In a car's window switch, a flat seesaw plate connects or cuts the feed to the passengers' switches. This piece is its pivot and joins it to the outlet pin. Datum: x = 0 at the pivot line, y = 0 on the plate's middle line, z = 0 on the plastic floor; mm.

1. Pivot line at z = 3.5. The plate is 0.6 thick and tips from 16° down toward +x to 9° down toward -x, always about the same line.
2. It is 3.6 wide at the pivot, between edge notches 1.2 long, and 5.8 wide beside them. It must not slide off.
3. The pin's 1.8 tail stands at x = -9.6, y = 0, ready for riveting.
4. A fixed plastic peg, 1.8 across and 2.5 high, stands at x = -5.5, y = 0, and must reach the plate.
5. A live strip lies on the floor from x = 2.3 onward.
6. Load 6.3 N; current 30 A.
7. One a switch, 100,000 a year.

With 30 A to carry and a rocking plate to guide, I choose one stamping of 0.6 mm brass, silver plated.

A straight foot 6 mm wide runs from the pin to the pivot. Its first hole is staked under the pin's head. The second lets the peg through to the plate, and the peg also keeps the foot from turning. Beside a 1.9 mm hole there remain 4.1 × 0.6 = 2.5 mm², so 30 A means 12 A/mm².

At the pivot the foot bends up into a fork. The plate lies in its 4 mm gap, and prongs 1.7 mm high stand in the notches.

The fork leans 20° toward +x, so its floor slopes more steeply than the plate ever does on that side (16°). The plate therefore touches only one edge of the floor through its whole 25°, and the pivot line stays put. The bend begins at about x = -1.5, which keeps the foot clear of the live strip.

The model, in CadQuery:

```python
"""Lockout support.

The solid's x and y are the brief's, but z = 0 lies 2.3 mm below the plastic floor.
OUTLET_X and LOCK_FULCRUM_X are measured from the switch's end.
"""

from math import cos, radians, sin, tan
import cadquery as cq

FLOOR_Z = 2.3
OUTLET_X = 101.5  # the lockout's pin
TAIL_D = 1.8
T, BEND_R, CORNER, SLACK = 0.6, 0.6, 0.3, 0.1  # strip; slack of what is staked
PAD_EDGE = 1.5 * TAIL_D
TIP_D = 2.8
TIP_H = 0.8
TIP_CROWN = 0.2
FORK_W = 6
FORK_GAP = 4
PRONG_H = 1.7
LOCK_FULCRUM_X, LOCK_ARM, LOCK_REST = 91.9, 4.5, 5.5  # from the fulcrum to contact and peg
LOCK_SHUT = 16
LOCK_LEAN = 20


def slope(angle):
    return tan(radians(angle))


def turned(angle, x, z):
    a = radians(angle)
    return x * cos(a) + z * sin(a), z * cos(a) - x * sin(a)


PIN_HOLE_D = TAIL_D + SLACK
CROWN_R = (TIP_D ** 2 / 4 + TIP_CROWN ** 2) / (2 * TIP_CROWN)
LOCK_CROWN = turned(-LOCK_SHUT, -LOCK_ARM, CROWN_R - TIP_H)  # centre of the lockout's moving contact, from the fulcrum
LOCK_FULCRUM_Z = FLOOR_Z + T + TIP_H - CROWN_R + 2 * CROWN_R * cos(radians(LOCK_SHUT / 2)) - LOCK_CROWN[1]


def fork(holes, fulcrum_z, lean):
    """A foot with a fork; a plate rocks on one edge of the fork's floor."""
    floor = cq.Plane(
        origin=(0, 0, fulcrum_z),
        xDir=(cos(radians(lean)), 0, -sin(radians(lean))),
        normal=(sin(radians(lean)), 0, cos(radians(lean))),
    )
    heel = holes[0][0] - PAD_EDGE
    inner_x = (FLOOR_Z + T - fulcrum_z) * slope(lean)
    outer_x = (FLOOR_Z - fulcrum_z) * slope(lean) + T / cos(radians(lean))
    x0, z0 = turned(lean, 0, PRONG_H)
    x1, z1 = turned(lean, T, PRONG_H)

    # strip, bent up from the foot
    support = (
        cq.Workplane("XZ")
        .polyline([
            (heel, FLOOR_Z),
            (outer_x, FLOOR_Z),
            (x1, fulcrum_z + z1),
            (x0, fulcrum_z + z0),
            (inner_x, FLOOR_Z + T),
            (heel, FLOOR_Z + T),
        ])
        .close()
        .extrude(FORK_W / 2, both=True)
        .edges(cq.selectors.NearestToPointSelector((inner_x, 0, FLOOR_Z + T)))
        .fillet(BEND_R)
        .edges(cq.selectors.NearestToPointSelector((outer_x, 0, FLOOR_Z)))
        .fillet(BEND_R + T)
        .edges("|Z")
        .fillet(CORNER)
    )

    # holes in the foot, for the pin's tail and the peg
    pins = (
        cq.Workplane("XY", origin=(0, 0, FLOOR_Z))
        .pushPoints(holes)
        .circle(PIN_HOLE_D / 2)
        .extrude(T)
    )

    # gap between the prongs
    gap = cq.Workplane(floor).box(4 * T, FORK_GAP, 2 * PRONG_H, centered=(True, True, False))

    # rounded prong tips
    return (
        support.cut(pins)
        .cut(gap)
        .edges(cq.selectors.ParallelDirSelector(floor.xDir))
        .filter(lambda e: e.Center().z > fulcrum_z)
        .fillet(CORNER)
    )


LOCK_SUPPORT = ([(LOCK_FULCRUM_X - OUTLET_X, 0), (-LOCK_REST, 0)], LOCK_FULCRUM_Z, LOCK_LEAN)

result = fork(*LOCK_SUPPORT)
```
